Please design the cover over the carrier's right near tyre; it also has to carry the mains cable reel. Measure x outward from the upright's outer face, y along the machine from the upright's centre towards its middle, and z from the ground.

The tyre is 550 in diameter and 200 wide, centred at x = 120, y = 0, z = 275. A steel plate 8 thick and 40 wide runs up the upright's face, from x = 0 to 8, past your part. A 40 mm square brace also has its outer face at x = 0; its centreline passes y = 363 at z = 605 and falls 37° towards larger y. Both are steel, and you may fix to them.

The reel weighs 2.8 kg and is 67 deep without its crank. Its back stands at x = 249, with two M8 threads at y = 250 and 290, z = 535. Expect a 100 N tug on the cable. Mud and rain. Ten a year.

One folded sheet can do both jobs: 4 mm S235, laser-cut, bent on the brake and welded on. The top lies at z = 580, 30 over the tyre, and is 640 long. A 50 mm upstand lies against the frame and reaches the brace at one end. A notch 41 wide lets the 40 mm plate through with 0.5 each side, so the sheet is welded to that plate's edges and not forced over it.

On the outside a 90 mm skirt turns down for the reel, with two 9 mm holes. It stands 25 clear of the tyre's side, enough for the bolt heads behind it. I keep the skirt only 200 long, where the reel is, and leave the rest of the wheel open.

Reel and tug act at the middle of the reel's depth and make about 128 N x 0.28 m = 36 N m at the upstand. Behind the reel the upstand is held only where it overlaps the brace, over about 70 mm. If a 70 mm strip of the sheet carries it all there, the stress is 193 MPa, under the 235 MPa at which S235 yields; the weld at the plate takes a share of it.

CAD program (build123d, mm):

```python
"""Wheel guard. Over the right near tyre; its skirt carries the cable reel.

The origin lies at x = 0, y = 50, z = 580 of the brief. END_Y, GUARD_Y and REEL_Y count from the machine's middle, GUARD_Z and REEL_Z from the ground.
"""

from build123d import *

CLEAR = {3: 3.4, 4: 4.5, 5: 5.5, 6: 6.6, 8: 9, 10: 10.2, 12: 13}
POST_TUBE = 40
BAY = 900  # pitch of the cross tubes
END_Y = 1.5 * BAY
PLATE_T = 8
TONGUE_PLAY = 0.5
GUARD_W, GUARD_L, GUARD_Y, GUARD_Z, GUARD_T, GUARD_SKIRT = 245, 640, -1300, 580, 4, 90
REEL_Y = -1080
REEL_Z = 535
UP = (Align.CENTER, Align.CENTER, Align.MIN)
X = Vector(1, 0, 0)
Z = Vector(0, 0, 1)


def aim(point, way, across=None):
    """The place at a point whose z is the given way."""
    return Location(Plane(origin=point, x_dir=across, z_dir=way))


def boss(point, way, d, length, mode=Mode.ADD):
    with Locations(aim(point, way)):
        Cylinder(d / 2, length, align=UP, mode=mode)


def bore(point, way, d, depth):
    boss(point, way, d, depth, Mode.SUBTRACT)


def block(point, size, mode=Mode.ADD):
    """A box that stands on the point."""
    with Locations(point):
        Box(*size, align=UP, mode=mode)


def mitred(points, distance, closed=False):
    """The polyline that runs at a distance to the left of the given one."""
    points = [Vector(*p) for p in points]
    lefts = [Z.cross(b - a).normalized() for a, b in zip(points, points[1:] + points[:closed])]
    before, after = ([lefts[-1], *lefts], lefts) if closed else ([lefts[0], *lefts], [*lefts, lefts[-1]])
    return [p + (a + b) * (distance / (1 + a.dot(b))) for p, a, b in zip(points, before, after)]


def bent_section(points, thickness, radius, plane=Plane.XY):
    """The section of a sheet that lies to the left of a polyline and is bent at its corners."""
    right, left = [Vector(*p) for p in points], mitred(points, thickness)
    with BuildSketch(plane) as sketch:
        with BuildLine():
            Polyline(*right, *left[::-1], close=True)
        make_face()
        for k in range(1, len(points) - 1):
            turns_left = (right[k] - right[k - 1]).cross(right[k + 1] - right[k]).Z > 0
            for corner, inside in ((left[k], turns_left), (right[k], not turns_left)):
                fillet(sketch.vertices().sort_by_distance(corner)[0], radius if inside else radius + thickness)
    return sketch.sketch


def folded(points, thickness, radius, length):
    """A sheet of one section in x and z, centred along y."""
    extrude(bent_section(points, thickness, radius, Plane.XZ), length / 2, both=True)


REEL_SCREWS = [REEL_Y - 20, REEL_Y + 20]

with BuildPart() as guard:
    folded([(0, 50), (0, 0), (GUARD_W, 0), (GUARD_W, -GUARD_SKIRT)], GUARD_T, 4, GUARD_L)
    block((GUARD_W, REEL_Y - GUARD_Y - 100 - GUARD_L / 2, -GUARD_SKIRT), (8, GUARD_L, 2 * GUARD_SKIRT), Mode.SUBTRACT)
    block((0, -END_Y - GUARD_Y, 0), (2 * PLATE_T, POST_TUBE + 2 * TONGUE_PLAY, GUARD_SKIRT), Mode.SUBTRACT)  # notch for the 40 mm plate on the upright
    for y in REEL_SCREWS:
        bore((GUARD_W, y - GUARD_Y, REEL_Z - GUARD_Z), X, CLEAR[8], GUARD_T)

result = guard.part
```
